- Seals the lift-off lid of a floor scrubber's dirty-water tank, so that the fan's suction reaches the floor and does not leak in here.
- Datum: the centre of the lid's seat, a flat of 310 x 404 mm, sunk into the tank's top.
- The tank's mouth in that flat is 256 mm wide and 353 mm long.
- A sieve basket hangs in the mouth, and its 1 mm thick flanges lie on the flat, out to 139 mm each side of the middle. The basket is 244 mm wide below them, and can slide about 5 mm to either side.
- The lid's rim is 3 mm wide and measures 306 x 400 outside, with 24 mm corners. The ring is glued to it and lifts off with the lid.
- No latch: the lid's weight closes it, and suction then presses it down. It is opened several times a day.
- Dirty water and detergent. One per machine, 150 a year.

With only the lid's weight and the first suction to start the seal, the material has to give way easily. A closed-cell foam does, and does not soak up dirty water.

The ring is 5 mm thick. The lid's weight, about 6 N on the rim's 4100 mm2, makes only 1.5 kPa and hardly dents it. Each kPa of suction adds 120 N, or 30 kPa under the rim. The first of them presses a soft closed-cell foam in by some 1.3 mm, about a quarter, and it still has thickness left to follow a moulded seat that is not quite flat. But a scrubber's fan can pull 10 kPa, and 300 kPa under so narrow a rim squeezes the foam nearly flat. That still seals, but in time the foam takes a set: the ring is a wearing part, to be renewed when the rim's groove no longer springs back. It is 11 mm wide, though the rim is only 3. The outside, 310 x 404, uses the whole flat and stands 2 mm beyond the rim all round. The inside, 288 x 382, leaves 5 mm to the basket's flanges, about as much as the basket can slide. If the foam does catch a flange's edge, the rim still presses 6 mm further out, over the bare flat. The rim thus lands on foam even if the ring is stuck on a little askew.

It is die cut from sheet in one piece. A strip bent round the corners would have a joint, and a joint would leak air.

The part in CadQuery (millimetres):

```python
"""Lid gasket."""

import cadquery as cq

LID_W = 306
LID_L = 400
GASKET = (-2, 9)
SEAL_T = 5


def lid_outline(inset=0):
    return (
        cq.Sketch()
        .rect(LID_W - 2 * inset, LID_L - 2 * inset)
        .vertices()
        .fillet(24 - inset)
    )


result = (
    cq.Workplane("XY")
    .placeSketch(lid_outline(GASKET[0]))
    .extrude(SEAL_T)
    .cut(cq.Workplane("XY").placeSketch(lid_outline(GASKET[1])).extrude(SEAL_T))
)
```
